**Carrier for a cart's battery**
- Holds 24 cells, each 101 x 198 x 340 mm and 16 kg, standing eight by three. Their lower edges have 6 mm chamfers.
- Datum: the flat undersides of two parallel beams, 410 mm above the floor. Each underside reaches from 325 to 390 mm from the centre line.
- The beams have holes for M12 bolts 362 mm from the centre line, at 0 and ±330 mm along them.
- Cells go in and out upward between the beams. Poles stand 10 mm above the cells and must stay below the datum.
- At least 40 mm must stay free above the floor.
- Separate plates close the two ends; one of them needs 28 mm beyond the cells for clamping.
- Indoor floor with joints; battery bay air. 60 a year.

The cells hang between two beams, so a hat section fits: a floor, two walls and two flanges that bolt up under the beams. One sheet with four bends makes it, with no welds in the load path. At 60 a year, laser and press brake need no special tool.

Inside it is 597 mm wide, 3 mm more than three cells. It is 878 mm long, which leaves 70 mm for end plates and clamping. With 360 mm of depth the poles end 4 mm below the beams and 50 mm stays free underneath.

The 384 kg of cells decide the thickness. Taken as a simple span, a 6 mm S235 floor sees about 53 MPa and sags about 3 mm, which still leaves 47 mm above the floor. The inside bend radius is 6 mm, so the chamfered cells stand flat on the floor. Six 13.5 mm holes give the M12 bolts some play.

CAD program (build123d, mm):

```python
"""Tray, with z up from the underside of its floor. The beams run along y, and their undersides, the datum, lie at z = 360."""

from build123d import *

DECK_Z = 580
DECK_T = 10
CLEARANCE = 50
UNDER = DECK_Z - DECK_T
BEAM_H = 160
BEAM_Z = UNDER - BEAM_H
CLEAR = {3: 3.4, 4: 4.5, 5: 5.5, 6: 6.6, 8: 9, 10: 11, 12: 13.5, 16: 17.5}  # ISO 273 clearance holes
CELL_X = 101
CELL_Y = 198
COLUMNS = 8
ROWS = 3
TRAY_T, TRAY_R, TRAY_W, TRAY_L, TRAY_SPAN = 6, 6, ROWS * CELL_Y + 3, COLUMNS * CELL_X + 70, 780
TRAY_H = BEAM_Z - CLEARANCE
TRAY_BOLTS, TRAY_BOLT_Y, TRAY_M = (-330, 0, 330), 362, 12
Z = Vector(0, 0, 1)
SIDES = (-1, 1)
CUT = Mode.SUBTRACT


def boss(d, z0, z1, at=((0, 0),), mode=Mode.ADD):
    """Cylinders along z on the part that is being built."""
    with Locations(*[(x, y, (z0 + z1) / 2) for x, y in at]):
        Cylinder(d / 2, abs(z1 - z0), mode=mode)


def hole(d, z0, z1, at=((0, 0),)):
    boss(d, z0, z1, at, CUT)


def folded(corners, thickness, radius, width, plane=Plane.XY):
    """Sheet with square bends, whose middle line runs through the corners, width wide about the plane."""
    points = [Vector(p) for p in corners]
    normals = [Z.cross(b - a).normalized() for a, b in zip(points, points[1:])]
    offsets = [normals[0], *(a + b for a, b in zip(normals, normals[1:])), normals[-1]]
    with BuildSketch(plane) as section:
        Polygon(*[p + n * thickness / 2 for p, n in zip(points, offsets)], *[p - n * thickness / 2 for p, n in zip(points, offsets)][::-1], align=None)
        for before, corner, after in zip(points, points[1:], points[2:]):
            inward = ((before - corner).normalized() + (after - corner).normalized()) * thickness / 2
            fillet(section.vertices().sort_by_distance(corner + inward)[0], radius)
            fillet(section.vertices().sort_by_distance(corner - inward)[0], radius + thickness)
    extrude(section.sketch, width / 2, both=True)


TRAY_LINE = [(side * y, z) for side in SIDES for y, z in
             (((TRAY_W + TRAY_T) / 2, TRAY_T / 2), ((TRAY_W + TRAY_T) / 2, TRAY_H - TRAY_T / 2), (TRAY_SPAN / 2, TRAY_H - TRAY_T / 2))[::side]]

with BuildPart() as part:
    folded(TRAY_LINE, TRAY_T, TRAY_R, TRAY_L, Plane.XZ)
    hole(CLEAR[TRAY_M], TRAY_H - TRAY_T, TRAY_H, [(side * TRAY_BOLT_Y, y) for side in SIDES for y in TRAY_BOLTS])

result = part.part
```
